Smooth metal fingers would let a bottle slip. Each finger of this gripper therefore needs a soft, high-friction facing.

- Seat: a flat aluminium face, 29.4 mm wide from 27 to 52 mm above the finger's foot, then tapering evenly toward 5 mm at 80 mm.
- At 78 mm a lip, 0.5 mm high, crosses the face. The facing ends there and must stand above it.
- The two facings meet when the gripper shuts, 1 mm in front of each seat.
- Grip: up to 120 N on each facing. Two of them hold 5 kg by friction.
- Hands, light oil and dust; indoors.
- It is bonded on, and is replaced when worn.
- 1,600 a year, without a mould.

Friction needs a coefficient of only 49 / (2 × 120) = 0.20 to hold 5 kg still. Clean, dry NBR gives 0.5 or more, so there a plain rubber face is enough and a moulded pattern is not needed. A film of oil can bring it below 0.20, and 5 kg then slips: oily facings and loads must be wiped before a heavy lift. NBR stands light oil from hands and tools. A flat shape can be cut from sheet on a steel-rule die, which is cheap to make.

The thickness is 1 mm, as the meeting plane asks. That leaves 0.5 mm of rubber above the lip, so a fingertip grip still bears on the pad.

The outline follows the seat 1 mm inside its edges, which keeps the rubber's edge from overhanging and being peeled. It runs from 28 to 78 mm, is 27.4 mm wide, and narrows to 4.7 mm where it butts against the lip. The four corners at the wide part are rounded by 2 mm. With about 1,075 mm² of area, a full grip presses evenly with only 0.11 MPa.

CAD program (build123d, mm):

```python
"""Pad."""

from build123d import *

MODULE = 0.8
PINION_TEETH = 20
PINION_R = MODULE * PINION_TEETH / 2
RACK_H = 7.5
RACK_BACK = PINION_R - MODULE + RACK_H  # half the finger's width
FINGER_L, FINGER_W, TIP_W, TAPER_FROM = 80, 2 * RACK_BACK, 5, 52
FACE_FROM = 27
NAIL_L = 2
TAPER = (FINGER_W - TIP_W) / 2 / (FINGER_L - TAPER_FROM)
PAD_T, PAD_INSET, PAD_R = 1, 1, 2


def pad_corners():
    """The outline's corners: x runs across the finger, y up from its foot."""
    half, end = FINGER_W / 2 - PAD_INSET, FINGER_L - NAIL_L
    side = [(half, FACE_FROM + PAD_INSET), (half, TAPER_FROM), (half - TAPER * (end - TAPER_FROM), end)]
    return [*side, *[(-y, z) for y, z in reversed(side)]]


with BuildPart() as part:
    with BuildSketch() as sketch:
        Polygon(*pad_corners(), align=None)
        fillet(sketch.vertices().filter_by(lambda v: v.Y <= TAPER_FROM), PAD_R)
    extrude(amount=PAD_T)

result = part.part
```
